This floor joins a delivery robot's upper body to its base. Datum: robot centre, x forward, y left.

- Below: four 20 mm spacers, M6, at (±75, ±112).
- Above: four 20 mm posts, M6, at (150, ±160) and (−160, ±160), each with a 3 mm pin offset (+6, +6). Each presses with up to 200 N.
- A moulded ring below takes 3.5 mm screws at (±215, 0) and (±100, ±195). Mouldings around leave a radius of 250.8.
- M3 standoffs: 60 x 100 about (−85, 0); 100 x 70 about (15, 168).
- M4 nuts: 80 x 150 about (65, 0); (0, −140) and (0, −190); (139.4, ±79.1) and (148.2, ±61.2).
- A 40 mm cable grommet for 3 mm sheet at (−150, 0).
- Two sensors look down through it at radius 213, 26 degrees to each side; each needs 21 mm radially by 26 mm across.

2,000 a year.

Everything bolts to one level, so the part is a flat disc: laser-cut, without bends, and powder coated. Its radius of 250.3 mm leaves 0.5 mm to the mouldings.

The posts don't stand over the spacers. The rear ones are 98 mm away from them, so the plate works in bending: 200 N × 98 mm = 19.6 N m. If 100 mm of width shares that, 3 mm sheet has 150 mm³ and sees about 131 MPa, 56 % of the yield of S235. Steel also bends a third as much as aluminium of the same thickness, which matters under a tall body.

The M6 holes are 6.6 mm. The pin holes are 3.2 mm, so each post can't turn while its screw is tightened. Standoffs and nuts are pressed into holes of 4.2 and 5.4 mm, and what they carry then goes on from one side. The two sensor windows have 4 mm corners.

The part in CadQuery (millimetres):

```python
"""Floor plate."""

import math
import cadquery as cq

SIDES = (1, -1)  # left, right
CLEAR = {3: 3.4, 4: 4.5, 5: 5.5, 6: 6.6, 8: 9}  # clearance hole for each metric screw
CLINCH_HOLE = {3: 4.2, 4: 5.4, 5: 6.4}
DECK_T = 2
POST_X, POST_Y = (150, -160), 160
POSTS = [(x, s * POST_Y) for x in POST_X for s in SIDES]
PLATE_T = 3
FLOOR_Z = 400  # underside of the floor plate
FLOOR_R = 250.3
RING_SCREWS = [(215, 0), (-215, 0), *[(a * 100, b * 195) for a in SIDES for b in SIDES]]
TRUNK_AT = (-150, 0)
BASE_POST_X, BASE_POST_Y = 75, 112
BASE_POSTS = [(a * BASE_POST_X, b * BASE_POST_Y) for a in SIDES for b in SIDES]
PIN_D = 3
PIN_AT = 6
RANGEFINDER, RANGEFINDER_TURN = (176, 22, 40), 26  # root of its bracket's tab, distance up the tab, degrees below level; degrees to each side
BEAM_WINDOW = (21, 26)
RANGEFINDER_SCREWS = [(160, s * 10) for s in SIDES]
BOARD_EDGE = 5
DOOR_BOARD = (70, 110)
MOTION_BOARD = (110, 80)
MOTION_AT = (15, 168)
DOOR_BOARD_AT = (-85, 0)
MODULES = {  # x and y of the middle, size along x and y, height, screws along x and y
    "servo": (88, 0, 97, 150, 31, 70, 140), "imu": (0, 0, 36, 50, 14, 0, 41), "navigation": (65, 0, 110, 160, 45, 80, 150),
    "radio": (0, -165, 90, 60, 22, 0, 50), "screen": (45, 0, 100, 150, 22, 80, 140)}


def tan(angle):
    return math.tan(math.radians(angle))


def polar(r, angle):
    return cq.Vector(r * math.cos(math.radians(angle)), r * math.sin(math.radians(angle)))


def grid(x, y, along, across):
    """The corners of a rectangle round x, y; two places if it has no length."""
    return sorted({(x + a * along / 2, y + b * across / 2) for a in SIDES for b in SIDES})


def board_holes(centre, size):
    return grid(*centre, size[0] - 2 * BOARD_EDGE, size[1] - 2 * BOARD_EDGE)


def module_holes(name):
    x, y, *_, along, across = MODULES[name]
    return grid(x, y, along, across)


def post_pins(posts):
    return [(x + PIN_AT, y + PIN_AT) for x, y in posts]


def holes(*patterns):
    """Cutters for round holes from (diameter, places) pairs."""
    sketch = cq.Workplane("XY", origin=(0, 0, FLOOR_Z))
    for d, places in patterns:
        sketch = sketch.pushPoints(places).circle(d / 2)
    return sketch.extrude(PLATE_T)


def tab_centre(sight, z):
    """Where a sensor sits on the face of a bracket's leaning tab, as distance out and height."""
    root, rise, tilt = sight
    up, look = polar(1, 90 - tilt), polar(1, -tilt)
    return cq.Vector(root, z + DECK_T / 2) + up * rise + look * (DECK_T / 2)


def beam_windows(z):
    """Where the rangefinders look through a sheet with its middle at that height."""
    eye = tab_centre(RANGEFINDER, FLOOR_Z + PLATE_T)
    return (
        cq.Workplane("XY", origin=(0, 0, z))
        .polarArray(eye.x + (eye.y - z) / tan(RANGEFINDER[2]), -RANGEFINDER_TURN, 2 * RANGEFINDER_TURN, 2)
        .rect(*BEAM_WINDOW)
        .extrude(PLATE_T / 2, both=True)
        .edges("|Z")
        .fillet(4)
    )


def rangefinder_feet():
    return [(polar(x, s * RANGEFINDER_TURN) + polar(y, s * RANGEFINDER_TURN + 90)).toTuple()[:2]
            for s in SIDES for x, y in RANGEFINDER_SCREWS]


boards = board_holes(DOOR_BOARD_AT, DOOR_BOARD) + board_holes(MOTION_AT, MOTION_BOARD)
plate = (
    cq.Workplane("XY", origin=(0, 0, FLOOR_Z))
    .circle(FLOOR_R)
    .extrude(PLATE_T)
    .cut(holes((CLEAR[6], BASE_POSTS + POSTS), (PIN_D + 0.2, post_pins(POSTS)), (40, [TRUNK_AT]), (CLEAR[4], RING_SCREWS), (CLINCH_HOLE[3], boards),
               (CLINCH_HOLE[4], module_holes("navigation") + module_holes("radio") + rangefinder_feet())))
    .cut(beam_windows(FLOOR_Z + PLATE_T / 2))
)

result = plate
```
